Spray must not drift into a drone's electronics through the notches where its arms pass the canopy. Design the seal for one notch; there are four, so 2,000 a year.

Datum is the arm's axis. A flat plate lies 24 mm below it. Through the notch runs a smooth 47 mm collar. The notch is open at the bottom, 52 mm wide, with a round top 27 mm above the axis. The canopy wall is 2 mm thick and leans 3 degrees toward the frame as it rises, so over the notch's height its edge wanders about 2.7 mm along the arm.

The canopy is lowered from above and lifted off for service, and the seal should stay behind on the collar. There is no pressure, only mist and rinsing water.

A soft arch that stands on the plate and grips the collar does this without fasteners. I choose closed-cell foam, which doesn't soak up liquid, and cut it from 6 mm sheet on a steel-rule die. The 2 mm wall and its 2.7 mm lean take up 4.7 mm along the arm, which that thickness can span.

The foam is squeezed by 0.7 mm round the notch and round the collar; on the plate it only rests. The outline is 53.4 mm wide for the 52 mm notch and rises 27.7 mm above the axis. The bore is 45.6 mm for the 47 mm collar, so the arch holds on when the canopy is lifted.

Under the collar only about 1 mm of foam would remain, too thin to cut or handle. I open the foot over 20 mm instead, which leaves feet at least 3.5 mm thick and lets the arch spread over the collar. The price is a gap under the collar, 20 mm wide, 0.5 mm high in the middle and 2.7 mm at the feet, which the foam leaves unsealed. That is about 25 mm² open to the mist, so the arch alone doesn't keep the spray out. I therefore close it with a bead of neutral-cure silicone, which gives off no acid beside the electronics. It is pressed in from outside once the arm is clamped in place, and fills the gap between collar and plate over the whole 20 mm from foot to foot. At the foam's depth of 6 mm that takes about 0.15 mL a notch. The bead stays behind with the arch when the canopy is lifted, but it has to be cut, and laid anew, whenever the arm is taken off. It is laid at assembly, so the model is of the foam arch only.

The model, in CadQuery:

```python
"""Notch seal. A foam arch that stands on the lower plate; origin on the arm's axis."""

import cadquery as cq

FRAME_GAP = 48
COLLAR_D = 47
NOTCH_W, NOTCH_H = 52, 51
FOAM_T = 6
FOAM_SQUEEZE = 0.7
FOAM_OPENING = 20  # filled with silicone under the collar, once the arm is clamped

bottom = -FRAME_GAP / 2
top = bottom + NOTCH_H + FOAM_SQUEEZE
radius = NOTCH_W / 2 + FOAM_SQUEEZE

collar = cq.Workplane("XY").circle(COLLAR_D / 2 - FOAM_SQUEEZE).extrude(FOAM_T)
opening = cq.Workplane("XY").center(0, bottom).rect(FOAM_OPENING, FRAME_GAP).extrude(FOAM_T)

seal = (
    cq.Workplane("XY")
    .moveTo(-radius, bottom)
    .lineTo(-radius, top - radius)
    .threePointArc((0, top), (radius, top - radius))
    .lineTo(radius, bottom)
    .close()
    .extrude(FOAM_T)
    .cut(collar)
    .cut(opening)
)

result = seal
```
